The moving contact of a breaker pole rides on this arm. Datum: the arm's pivot with the contacts shut; X back, Y up, mm.

- It rocks in two sockets, 3.95 diameter and open to the rear, in fork legs 3.2 to 5.0 either side of the middle.
- A 5.6 mm spring along the middle pulls it forward with 25 N, through a cross pin 2 mm in diameter and 10 long at (23.5, 2.9).
- The contact, 5 across, sits facing up at (28.9, 7.4).
- In a trip, a second 2 mm cross pin moves from (5.7, 10.3) to (7.0, 6.7) and must knock the arm down.
- Steel chute walls stand 7.8 either side of the middle; keep 3 of air.
- 35 A leaves by a flexible lead welded to one side.
- Make 450,000 a year.

The spring has to pull along the middle and the arm has to carry current, so it becomes a copper channel that straddles the spring. It is stamped from 1.2 mm strip with both legs folded from a short web under the contact. Outside it is 9.6 mm wide, which leaves 3.0 mm to the chute. Inside, 7.2 mm clears the spring by 0.8 mm a side.

Each leg ends in a round 3.8 mm knuckle on a slim neck, so it can rock in the socket's mouth. A raised shoulder 7.3 mm above the pivot lies in the path of the striking pin.

The cross pin presses into 2 mm holes. The leg with the lead keeps only 3.6 mm² beside its hole, about 10 A/mm² at 35 A. That is a short hot spot to watch in the temperature test.

The part in OpenSCAD (millimetres):

```openscad
// Contact arm, drawn in the breaker pole's frame: the brief's datum, the arm's pivot, is at PIVOT = (16.47, 53.13).

$fn = 96;

HANDLE_AT = [4, 54];
ON_TILT = 19;
FOOT_R = 12.5;
FOOT_ANGLE = 15;
KNUCKLE_D = 3.8;
PIVOT = HANDLE_AT + FOOT_R * [cos(FOOT_ANGLE - ON_TILT), sin(FOOT_ANGLE - ON_TILT)];
CONTACT_AT = [45.4, 62];
CONTACT_H = 1.5;
ARM_T = 1.2;
ARM_R = 1;
ARM_SIDE = 4.8;
ARM_FROM = 42.4;
ARM_TO = 48.2;
ARM_TOP = CONTACT_AT[1] - CONTACT_H;
ARM_BEND = ARM_TOP - ARM_T - ARM_R;
ARM_LEG = [
    [ARM_FROM, ARM_BEND, 0], [29, ARM_BEND, 2],
    [26, 60.4, 1], [23.5, 60.4, 1],  // shoulder that the kicker strikes
    [23, 54.4, 0.8], [PIVOT[0], PIVOT[1] + 0.7, 0], [PIVOT[0], PIVOT[1] - 0.7, 0],
    [23, 51.9, 3], [ARM_TO + 2, 54.2, 0.8], [ARM_TO, ARM_BEND, 0]
];
HOOK_PIN_AT = [40, 56];
PIN_D = 2;

function xy(p) = [p[0], p[1]];
function unit(v) = v / norm(v);

// The points of the arc of radius r that rounds corner b between a and c.
function corner(a, b, c, r) =
    r == 0 ? [b] :
    let (
        u = unit(a - b),
        v = unit(c - b),
        half = acos(u * v) / 2,
        centre = b + unit(u + v) * r / sin(half),
        start = b + u * r / tan(half) - centre,
        from = atan2(start[1], start[0]),
        turn = sign(cross(b - a, c - b)) * (180 - 2 * half),
        steps = max(2, ceil(abs(turn) / 360 * $fn))
    )
    [for (i = [0 : steps]) centre + r * [cos(from + turn * i / steps), sin(from + turn * i / steps)]];

// A polygon with round corners; the third number is that corner's own radius.
module outline(points) {
    n = len(points);
    polygon([
        for (i = [0 : n - 1])
            each corner(xy(points[(i + n - 1) % n]), xy(points[i]), xy(points[(i + 1) % n]), points[i][2])
    ]);
}

module arm_leg() {
    difference() {
        union() {
            outline(ARM_LEG);
            translate(PIVOT) circle(d = KNUCKLE_D);
        }
        translate(HOOK_PIN_AT) circle(d = PIN_D);
    }
}

// A U along X from 0: its web's outer face is at Y = 0, and its legs rise to height.
module channel(width, height, t, r, length) {
    side = width / 2;
    rotate([0, 90, 0])
        linear_extrude(length)
            outline([
                [-side, height, 0], [-side, 0, r + t], [side, 0, r + t], [side, height, 0],
                [side - t, height, 0], [side - t, t, r], [t - side, t, r], [t - side, height, 0]
            ]);
}

module arm() {
    translate([ARM_FROM, ARM_TOP, 0])
        rotate([180, 0, 0])
            channel(2 * ARM_SIDE, ARM_T + ARM_R + 0.5, ARM_T, ARM_R, ARM_TO - ARM_FROM);
    for (z = [-ARM_SIDE, ARM_SIDE - ARM_T])
        translate([0, 0, z])
            linear_extrude(ARM_T)
                arm_leg();
}

arm();
```
